This is the propeller for the two anticlockwise rotors (seen from above) of an indoor toy quadcopter; 200,000 a year.

It should give about 0.37 N of lift at 6,000 rpm for 4.5 mN m. Heights are along the rotor axis. The drive offers a square that ends at 15.8 mm and grows out of a 5 mm round hub at 10.8 mm; it is 3.8 mm wide at its top and, with 0.6° of draft a side, 3.9 mm at its foot. The square's top has a pilot hole for a 1.7 x 5 mm screw with a 4.4 mm head, and a small gate scar near one corner may stand 0.2 mm proud. The drive pod's rim reaches 7 mm, up to 16.5 mm from the axis.

The guard's rim is 73 mm away at its nearest, and the neighbouring rotor's axis 144 mm. Children will hit furniture with it and replace it themselves, so edges must not be sharp.

Neighbouring axes 144 mm apart allow a diameter of 130 mm, with 14 mm between tips and 8 mm to the guard. Two blades with about 70 mm of pitch over their outer part use the torque at 6,000 rpm; the lift is to be tested.

Polypropylene bends on impact. At 41 m/s tip speed a uniform blade would see 900 × 41² / 2 = 0.76 MPa at its root, which is little. Injection moulding shapes blades and hub in one piece.

The blades are about 20 mm wide near 20 mm radius and 11 mm at the tip. They thin from 1.25 to 0.8 mm, with blunt edges about 0.7 mm thick.

The 9 mm hub has a square socket, 3.86 mm wide at its floor and drafted like the drive's square, so the screw carries no torque. The socket bears on a 3 mm ring round the screw hole; the rest of its floor lies 0.25 mm higher and clears the gate scar. The screw head sits in a recess over a 1.2 mm floor. A cone at the hub's mouth leads the square in.

The part in CadQuery (millimetres):

```python
"""Propeller CCW."""

import math
import cadquery as cq

PIN_DRAFT = 0.6
CLEAR_D = 1.9
LEAD_IN = 0.3
GATE_RELIEF = 0.25
GEAR_HUB_D = 5
SQUARE = 3.8
SQUARE_TOP = 15.8
SQUARE_PLAY = 0.06
SQUARE_SEAT_D = 3
PROP_D = 130
HUB_D, HUB_BOTTOM, HUB_TOP, HUB_SEAT, HUB_SEAT_D = 9, 11.2, 18.2, 17, 5.4
BLADE_Z = 15
BLADE_PLAN = [(9, -8.2, 12), (20.5, -14.9, 4), (PROP_D / 2, -5.3, 3), (PROP_D / 2, 6, 3.5), (8, 6, 30)]  # x, y, corner radius
BLADE = [(0, -7.6, 7.6, 0, 1.4), (9, -10.2, 7, 14, 1.25), (20.5, -15.8, 7, 23, 1), (34, -13.2, 7, 18, 0.9),
         (50, -9.8, 7, 12.6, 0.85), (66, -6.2, 7, 9.6, 0.8)]
BLADE_EDGE, BLADE_CAMBER = 0.65, 0.04


def eased(rows, count):
    """Rows at even steps of their first number, on curves that pass through the given rows and never overshoot them."""
    rates = [[(v - u) / (b[0] - a[0]) for u, v in zip(a, b)] for a, b in zip(rows, rows[1:])]
    slopes = [rates[0], *([2 * p * q / (p + q) if p * q > 0 else 0 for p, q in zip(a, b)] for a, b in zip(rates, rates[1:])), rates[-1]]
    out = []
    for i in range(count):
        at = rows[0][0] + (rows[-1][0] - rows[0][0]) * i / (count - 1)
        k = max(k for k in range(len(rows) - 1) if (at - rows[k][0]) / (rows[k + 1][0] - rows[k][0]) >= 0)
        h = rows[k + 1][0] - rows[k][0]
        t = (at - rows[k][0]) / h
        out.append([(1 + 2 * t) * (1 - t) ** 2 * a + t * (1 - t) ** 2 * h * p + t * t * (3 - 2 * t) * b + t * t * (t - 1) * h * q
                    for a, b, p, q in zip(rows[k], rows[k + 1], slopes[k], slopes[k + 1])])
    return out


def blade_frames():
    """Trailing edge, middle and leading edge of the camber line, and the thickness, from tip to tip."""
    rows = [(-r, -lead, -trail, -angle, t) for r, trail, lead, angle, t in BLADE[:0:-1]] + BLADE
    frames = []
    for x, y0, y1, angle, t in eased(rows, 33):
        at = lambda y, rise=0: cq.Vector(x, y, BLADE_Z + y * math.tan(math.radians(angle)) + rise)
        frames.append((at(y0), at((y0 + y1) / 2, BLADE_CAMBER * (y1 - y0)), at(y1), t))
    return frames


def make_propeller_ccw():
    sections = []
    for trail, middle, lead, t in blade_frames():
        edge, bulge = cq.Vector(0, 0, BLADE_EDGE / 2), cq.Vector(0, 0, t - BLADE_EDGE / 2)
        control = middle * 2 - (trail + lead) * 0.5
        sections.append(cq.Wire.assembleEdges([
            cq.Edge.makeBezier([trail + edge, control + bulge, lead + edge]),
            cq.Edge.makeLine(lead + edge, lead - edge),
            cq.Edge.makeBezier([lead - edge, control - bulge, trail - edge]),
            cq.Edge.makeLine(trail - edge, trail + edge),
        ]))
    blades = cq.Workplane(obj=cq.Solid.makeLoft(sections))

    corners = BLADE_PLAN + [(-x, -y, r) for x, y, r in BLADE_PLAN]
    plan = cq.Workplane("XY").polyline([(x, y) for x, y, _ in corners]).close().extrude(2 * BLADE_Z)
    for x, y, r in corners:
        plan = plan.edges(cq.selectors.NearestToPointSelector((x, y, BLADE_Z))).fillet(r)

    hub = (
        cq.Workplane("XZ")
        .polyline([(0, HUB_BOTTOM), (HUB_D / 2 - 0.15, HUB_BOTTOM), (HUB_D / 2, BLADE_Z + 0.5), (HUB_D / 2 - 0.15, HUB_TOP), (0, HUB_TOP)])
        .close()
        .revolve(360, (0, 0, 0), (0, 1, 0))
        .edges(">Z")
        .fillet(0.9)
    )
    bore = (
        cq.Workplane("XZ")
        .polyline([(0, SQUARE_TOP), (CLEAR_D / 2, SQUARE_TOP), (CLEAR_D / 2, HUB_SEAT), (HUB_SEAT_D / 2, HUB_SEAT),
                   (HUB_SEAT_D / 2 + 0.1, HUB_TOP), (0, HUB_TOP)])
        .close()
        .revolve(360, (0, 0, 0), (0, 1, 0))
    )
    lead_in = (
        cq.Workplane("XZ")
        .polyline([(0, HUB_BOTTOM), (GEAR_HUB_D / 2 + LEAD_IN, HUB_BOTTOM), (0, HUB_BOTTOM + GEAR_HUB_D / 2 + LEAD_IN)])
        .close()
        .revolve(360, (0, 0, 0), (0, 1, 0))
    )

    # the square socket; its floor bears on a ring, clear of the gear's gate scar
    socket_top = SQUARE_TOP + GATE_RELIEF
    square = cq.Sketch().rect(SQUARE + SQUARE_PLAY, SQUARE + SQUARE_PLAY).vertices().fillet(0.7)
    ring = cq.Workplane("XY", origin=(0, 0, SQUARE_TOP)).circle(SQUARE_SEAT_D / 2).extrude(GATE_RELIEF)
    socket = (
        cq.Workplane(cq.Plane((0, 0, socket_top), (1, 0, 0), (0, 0, -1)))
        .placeSketch(square)
        .extrude(socket_top - HUB_BOTTOM, taper=-PIN_DRAFT)
        .cut(ring)
    )

    return plan.intersect(blades).union(hub).cut(bore).cut(lead_in).cut(socket)


result = make_propeller_ccw()
```
